Between a small robot's ankle roll servo and its sole we need a mount, the same piece for left and right feet; 1,000 a year.

Take the servo's axis, which runs fore and aft, as datum. The sole's upper face is 12.5 mm below it. The case is 38 mm long fore and aft, 20 mm high, and reaches 10.2 mm inward and 29.8 mm outward. Each end face has a boss 12.5 mm across and 1 mm high on the axis, and M2 threads 27 mm outward on the centre line and 20 mm outward, 7 mm below it.

M2 screws come up through the sole at 13.5 mm inward and 33 mm outward, 14 mm fore and aft of centre. The ankle's fork straddles the case, 50 mm inside, and rolls over it by up to 65°. One foot may carry all 20 N of the robot, and the servo can stall at 2.94 N m.

The servo should drop in from above, so the mount is a low U with a wall at each end of the case, 38 mm apart inside. Open notches 14 mm wide let the bosses pass. The walls end 3.5 mm above the axis, which leaves that much edge over the upper screws.

It is 1.5 mm aluminium 5052, laser-cut with two bends, and alike fore and aft, so one piece fits both feet. The lower hole in each wall, 20 mm outward, begins only 1.3 mm from the bend, where twice the thickness, 3 mm, is usual, and bending would pull it oval. It is therefore drilled after bending, at 2.4 mm. It has no neighbours at its height, as holes 13 and 27 mm outward would meet no thread. At stall each wall takes 1.47 N m on two screws 9.9 mm apart: 148 N each, or 49 MPa of bearing pressure.

The sheet is too thin to tap, so the sole's screws need clinch nuts, in 3.75 mm holes. A nut stands 1.65 mm high, but the case is only 1 mm above the web. The web therefore runs on past both ends of the case, from 17.5 mm inward to 37 mm outward, and the nuts sit beside the case instead of under it. Fore and aft the web's edge is 17.5 mm from centre. With the nuts at 14 mm, their holes' centres would be only 3.5 mm from it, 0.5 mm less than the nuts need, so the nuts sit at 13.5 mm. The sole's designer is asked to move the sole's four screw holes from 14 to 13.5 mm fore and aft of centre to match.

The part in build123d (millimetres):

```python
"""Foot mount. Clasps the ankle roll servo on the sole; +x is outward.
z = 0 is the sole's upper face, 12.5 mm below the servo's axis."""

from math import cos, radians, sin, tan
from build123d import *

SHEET = 1.5
M2_CLEAR = 2.4
CLINCH_HOLE = 3.75
CLINCH_EDGE = 4
SERVO_H = 38
BOSS_D = 12.5
SCREW_R = 7  # four M2 threads on this radius, in each end face of the case
PATTERN_X = 20  # from the output to the middle of the case's four holes
HOLDER_W = SERVO_H + 2 * SHEET  # outside of a bracket that clasps the case
CASE_STANDOFF = 12.5  # from the outside of a web to the middle of a servo that lies along it
SOLE_SCREWS = [(x, y) for x in (-13.5, 33) for y in (-13.5, 13.5)]  # CLINCH_EDGE from the web's edges; the sole's holes must move from 14 to 13.5 to match


def contour(*corners, holes=()):
    """An outline through corners (x, y) or (x, y, radius), less round holes (x, y, diameter)."""
    with BuildSketch() as shape:
        Polygon(*[c[:2] for c in corners], align=None)
        for x, y, radius in (c for c in corners if len(c) == 3):
            fillet(shape.vertices().sort_by_distance((x, y, 0))[0], radius)
        for x, y, d in holes:
            with Locations((x, y)):
                Circle(d / 2, mode=Mode.SUBTRACT)
    return shape.sketch


def flange(wall, way, at, span, angle, outline, t=SHEET, reliefs=()):
    """An edge flange on the piece that is being built; returns its plane.
    The sheet lies on the plane wall, from z = 0 to t. The flange's outside corner lies at the distance `at` in the direction
    `way` ("+x", "-x", "+y", "-y"), and runs along the wall's other axis over span. A positive angle folds toward +z.
    outline: x as along that other axis, y from the outside corner. reliefs: the ends of span (0, 1) that get a slot."""
    out, along = (wall.x_dir, wall.y_dir) if way[1] == "x" else (wall.y_dir, wall.x_dir)
    out = out if way[0] == "+" else -out
    up = wall.z_dir if angle > 0 else -wall.z_dir
    corner, turn = wall.origin + out * at + wall.z_dir * t * (angle < 0), radians(abs(angle))
    setback, length = 2 * t * tan(turn / 2), span[1] - span[0]
    section = Plane(corner + along * sum(span) / 2, x_dir=out, z_dir=out.cross(up))
    extrude(section * contour((-setback, 0), (t, 0), (t, t), (-setback, t)), length / 2, both=True, mode=Mode.SUBTRACT)
    for end in reliefs:
        with BuildSketch(Plane(corner + along * (span[end] + (end - 0.5) * t), x_dir=out, z_dir=up), mode=Mode.PRIVATE) as slot:
            SlotCenterToCenter(2 * setback + t, t)
        extrude(slot.sketch, t, mode=Mode.SUBTRACT)
    with BuildSketch(section, mode=Mode.PRIVATE) as bend:
        with Locations((-setback, 2 * t)):
            Circle(2 * t)
            Circle(t, mode=Mode.SUBTRACT)
            Polygon((0, 0), (0, -4 * t), (4 * t * sin(turn), -4 * t * cos(turn)), align=None, mode=Mode.INTERSECT)
    extrude(bend.sketch, length / 2, both=True)
    leg, inside = out * cos(turn) + up * sin(turn), up * cos(turn) - out * sin(turn)
    plane = Plane(corner, x_dir=leg.cross(inside), z_dir=inside)
    with BuildSketch(plane, mode=Mode.PRIVATE) as flat:
        add(outline if plane.x_dir.dot(along) > 0 else outline.mirror(Plane.YZ))
        with Locations((0, setback)):
            Rectangle(400, 10, align=(Align.CENTER, Align.MAX), mode=Mode.SUBTRACT)
    extrude(flat.sketch, t, dir=inside)
    return plane


flat, x0, x1, top = HOLDER_W / 2 - 2 * SHEET, -11.5, 30.5, CASE_STANDOFF + 3.5
holes = [(PATTERN_X + SCREW_R, CASE_STANDOFF, M2_CLEAR), (PATTERN_X, CASE_STANDOFF - SCREW_R, M2_CLEAR)]  # the second, close to the bend, is drilled after bending
notch = BOSS_D / 2 + 0.75
side = contour((x0, 0), (x1, 0), (x1, top, 1.5), (notch, top, 1), (notch, CASE_STANDOFF - notch, notch - 0.5), (-notch, CASE_STANDOFF - notch, notch - 0.5),
               (-notch, top, 1), (x0, top, 1), holes=holes)
left, right = SOLE_SCREWS[0][0] - CLINCH_EDGE, SOLE_SCREWS[-1][0] + CLINCH_EDGE
with BuildPart() as mount:
    extrude(contour((left, -flat, 2), (right, -flat, 2), (right, flat, 2), (left, flat, 2), holes=[(x, y, CLINCH_HOLE) for x, y in SOLE_SCREWS]), SHEET)
    for way in ("+y", "-y"):
        flange(Plane.XY, way, HOLDER_W / 2, (x0, x1), 90, side)

result = mount.part
```
